On each guide post of a stamping die a ball cage is pushed up by a spring. A cap on the post's end keeps the cage from leaving.

- Post: 25 mm across, flat end, with an M8 thread 20 mm deep on its axis. Heights count from this end.
- Cage: a plastic sleeve, 25.5 mm inside and 30 mm outside, which comes to rest against the cap at height 0. The spring pushes with about 8 N.
- A bush of 30.98 mm bore comes down over cap and cage at every stroke, 50 times a minute, and must not touch the cap.
- At the bottom of the stroke the press ram's flat face is 12.5 mm above the post's end.
- The surroundings are oily, with fine metal dust.
- Four posts a die and 12 dies a year make 48 caps.

The cap must be wide enough to catch the cage and narrow enough for the bush to pass. At 29 mm across it leaves 0.99 mm a side in the 30.98 mm bore if it sits on centre. A 2 mm radius on the upper edge leads the bush over it.

Only the M8 screw places the cap, and the 9 mm hole lets it sit 0.5 mm off centre. Even then the bush clears it by 0.49 mm, and it catches at least 1 mm of the sleeve's 2.25 mm wall. A cap 30 mm across would cover the full wall, but leave only 0.49 mm a side, 0.01 mm less than it can shift, and the bush could strike it.

The load is only about 8 N, so plain C45 is enough. The cap is turned from bar and blackened.

It is 8 mm high, which leaves 4.5 mm under the ram at the bottom of the stroke. One M8 button screw on the axis holds it through a 9 mm hole. The screw's head is 4.4 mm high and lies in a recess 4.5 mm deep and 20 mm wide, so nothing stands above the cap. The 3.5 mm floor under the head lets an M8 x 16 screw reach 12.5 mm into the post.

CAD program (CadQuery, mm):

```python
"""Post cap."""

import cadquery as cq

CLEARANCE = {3: 3.4, 4: 4.5, 5: 5.5, 8: 9, 12: 13.5}
CAP_D, CAP_T, CAP_RECESS_D, CAP_FLOOR = 29, 8, 20, 3.5  # clears the bush even when off centre on its screw

cap = (
    cq.Workplane("XY")
    .circle(CAP_D / 2)
    .extrude(CAP_T)
    .faces(">Z")
    .edges()
    .fillet(2)
    .faces(">Z")
    .workplane()
    .cboreHole(CLEARANCE[8], CAP_RECESS_D, CAP_T - CAP_FLOOR)
)

result = cap
```
